The heel of a robot hand's palm has a soft 1 mm skin, and this part is the firm plate under it. A tool handle can press on it with 45 N.

From the hand's datum (x across, y inward from the palm face, z toward the fingers), the skin's back is at y 1. The frame has flat faces at y 4: a foot at x -50 to -32, z 6 to 22, and two upper rests at x -56.6 to -51.5, z 20 to 48, and x -13.3 to -8.2, z 45 to 48. It also has a flat underside at z 6 with M3 threads at x -44 and -36.5, y 17.

Between the upper rests, a moving servo's face stands at y 4.0, from x -49.5 to -15.5 and z 33.75 upward. It must not rub. Above, the folding finger pad sweeps down to z 56.2. Toward the thumb, another servo reaches 14.25 mm from a seam that rises at 53° from x -16.5, z 0. Outer limits: x -56, z 0. 100 a year.

Only 3 mm lies between the skin and the rests. A 1 mm steel sheet of the plate's outline, glued on under the skin, takes y 1 to y 2, and the plate fills what is left, from y 2 to y 4. It bears on the foot and both upper rests, and a grip passes straight into the frame. Where the servo passes, I take 0.4 mm off the back. That leaves 1.6 mm of plate behind the sheet, and a 0.4 mm gap.

Over the 38.2 mm between the rests, 45 N in the middle gives 45 x 38.2/4 = 430 N mm. If a strip 30 mm wide carries it, the stress in 2.6 mm of PLA without the sheet would be 430/(30 x 2.6²/6) = 13 MPa, which PLA can take.

The gap is what calls for steel. With PLA at about 3000 MPa the same strip would bend 45 x 38.2³/(48 x 3000 x 30 x 2.6³/12) = 0.40 mm, so under a full grip a plate of PLA alone would touch the servo. At 210,000 MPa the sheet alone bends 45 x 38.2³/(48 x 210,000 x 30 x 1³/12) = 0.10 mm, which leaves 0.3 mm. Its stress is then 430/(30 x 1²/6) = 86 MPa, and mild steel yields only at about 200 MPa.

The top edge stops at z 55.5, 0.7 mm under the finger pad's sweep, and the slanted edge keeps 15.5 mm from the seam. A 3 mm tongue reaches in under the frame for the two M3 screws. The part is printed face down at 60% infill, which gives the steel sheet a flat face to bond to.

The part in CadQuery (millimetres):

```python
"""Heel pad core."""

from math import radians, sin, tan
import cadquery as cq

XM_L = 46.5
XM_D = 34
XM_NOSE = 11.25
XM_TAIL = XM_L - XM_NOSE
PALM_W, CREASE_Z, CREASE_FOOT, CREASE_ANGLE = 112, 69, -16.5, 53
HEEL_R = 17
PAD_SKIN = 1
SHEET_T = 1  # a steel sheet of the core's outline, glued between skin and core
CORE_Y, TONGUE_T, TONGUE_Y, TAIL_RELIEF = (PAD_SKIN + SHEET_T, PAD_SKIN + 3), 3, 17, 0.4
LIP_Z = CREASE_Z - 13.5
LIP_BESIDE = -15.5
CREASE_X = -49.5
HEEL_BOTTOM = 6
HEEL_SCREWS = (-44, -36.5)


def block(x, y, z):
    return cq.Workplane(origin=(x[0], y[0], z[0])).box(x[1] - x[0], y[1] - y[0], z[1] - z[0], centered=False)


def crease_x(z, beside=0):
    """Where a line beside the thumb crease (toward the thumb if positive) stands at a height."""
    return CREASE_FOOT + z / tan(radians(CREASE_ANGLE)) + beside / sin(radians(CREASE_ANGLE))


edge = 1
left = edge - PALM_W / 2

plate = (
    cq.Workplane("XZ", origin=(0, CORE_Y[0], 0))
    .polyline([(left, edge), (crease_x(edge, LIP_BESIDE), edge), (crease_x(LIP_Z, LIP_BESIDE), LIP_Z), (left, LIP_Z)])
    .close()
    .extrude(-(CORE_Y[1] - CORE_Y[0]))
    .edges("|Y and <X and <Z")
    .fillet(HEEL_R - edge)
    .edges("|Y and >X")
    .fillet(3)
)

tongue = block(
    (HEEL_SCREWS[0] - 3.5, HEEL_SCREWS[1] + 3.5),
    (CORE_Y[0], TONGUE_Y + 5),
    (HEEL_BOTTOM - TONGUE_T, HEEL_BOTTOM),
)

screw_holes = (
    cq.Workplane("XY", origin=(0, 0, HEEL_BOTTOM))
    .pushPoints([(x, TONGUE_Y) for x in HEEL_SCREWS])
    .circle(3.3 / 2)
    .extrude(-TONGUE_T)
)

# clears the crease servo's tail
tail_relief = block(
    (CREASE_X - 1, CREASE_X + XM_D + 1),
    (CORE_Y[1] - TAIL_RELIEF, CORE_Y[1]),
    (CREASE_Z - XM_TAIL - 1, CREASE_Z),
)

result = plate.union(tongue).cut(screw_holes).cut(tail_relief)
```
